A rubber track with two rows of inside lugs is driven by a hub motor. Each row needs its own toothed disc. This one bolts to the hub and also carries the second disc, 158 mm further out.

From the hub's axis:
- The hub has a 130 mm spigot and a flat face with seven M12 threads on a 170 mm circle.
- Seven 20 mm stainless bars, welded in midway between those threads, carry the second disc.
- The belt's inner face rolls at 135 mm radius, with fourteen lugs to the turn. A lug is 30 mm wide along the axis. Round the belt it measures 37 mm at that face and 14 mm at its tip, 26 mm further in.
- Peak torque is 1,900 N m, shared by both discs; the belt pulls at 153 mm radius.
- Sand must fall out of the teeth.
- Sea water; 24 a year.

Flat teeth can be cut straight from plate, so at 24 a year I plasma-cut the disc from 15.88 mm stainless 316 and drill it. The same steel as the bars welds without trouble and needs no paint that the lugs would rub off.

Fourteen gaps reach in to 106 mm radius, 3 mm deeper than the lug tips. At the rolling face they leave about 6 mm on each side of a lug, so sand can escape. The tooth tips are rounded to 6 mm to spare the rubber.

Halfway up a lug, at 122 mm radius, one disc's share of the torque is a push of 1,900 / 2 / 0.122 = 7.8 kN. If a single tooth took it all, its 20 mm root would see about 120 MPa.

The bore is 131 mm over the spigot. Seven 13.5 mm bolt holes and seven 20 mm bar holes alternate on the 170 mm circle. Each lies under a tooth, where the disc has most metal outside it.

The part in CadQuery (millimetres):

```python
"""Sprocket inner disc. One toothed disc for each row of lugs."""

import math
import cadquery as cq

T16 = 15.88
WHEEL_R = 135
LUG_H = 26
SPROCKET_TEETH = 14
HUB_D = 130
HUB_BOLT_R = 85
STAY_D = 20
CLEAR = {3: 3.2, 6: 6.6, 8: 9, 10: 11, 12: 13.5, 16: 17.5}


def sin(angle):
    return math.sin(math.radians(angle))


def cos(angle):
    return math.cos(math.radians(angle))


def polar(r, angle, centre=(0, 0)):
    return centre[0] + r * cos(angle), centre[1] + r * sin(angle)


def circle_of(r, count, start=0):
    return [polar(r, start + 360 * k / count) for k in range(count)]


def at_tip(edge):
    """True for the upright edges at the corners of the tooth tips."""
    c = edge.Center()
    return math.hypot(c.x, c.y) > WHEEL_R - 0.01 and abs(c.y) > 0.01


HUB_BOLTS = circle_of(HUB_BOLT_R, 7, 360 / 14)
SPROCKET_STAYS = circle_of(HUB_BOLT_R, 7)
inner = True

root = WHEEL_R - LUG_H - 3
gap = (
    cq.Workplane("XY")
    .polyline([(root, -13.5), (WHEEL_R + 4, -25.5), (WHEEL_R + 4, 25.5), (root, 13.5)])
    .close()
    .extrude(T16)
    .edges("|Z and <X")
    .fillet(6)
)

disc = cq.Workplane("XY").circle(WHEEL_R).extrude(T16)
for k in range(SPROCKET_TEETH):
    disc = disc.cut(gap.rotate((0, 0, 0), (0, 0, 1), (180 + 360 * k) / SPROCKET_TEETH))

disc = disc.edges("|Z").filter(at_tip).fillet(6)
disc = (
    disc.faces(">Z")
    .workplane(origin=(0, 0, T16))
    .hole(HUB_D + 1)
    .pushPoints(SPROCKET_STAYS)
    .hole(STAY_D)
    .pushPoints(HUB_BOLTS)
    .hole(CLEAR[12] if inner else STAY_D)
)

result = disc
```
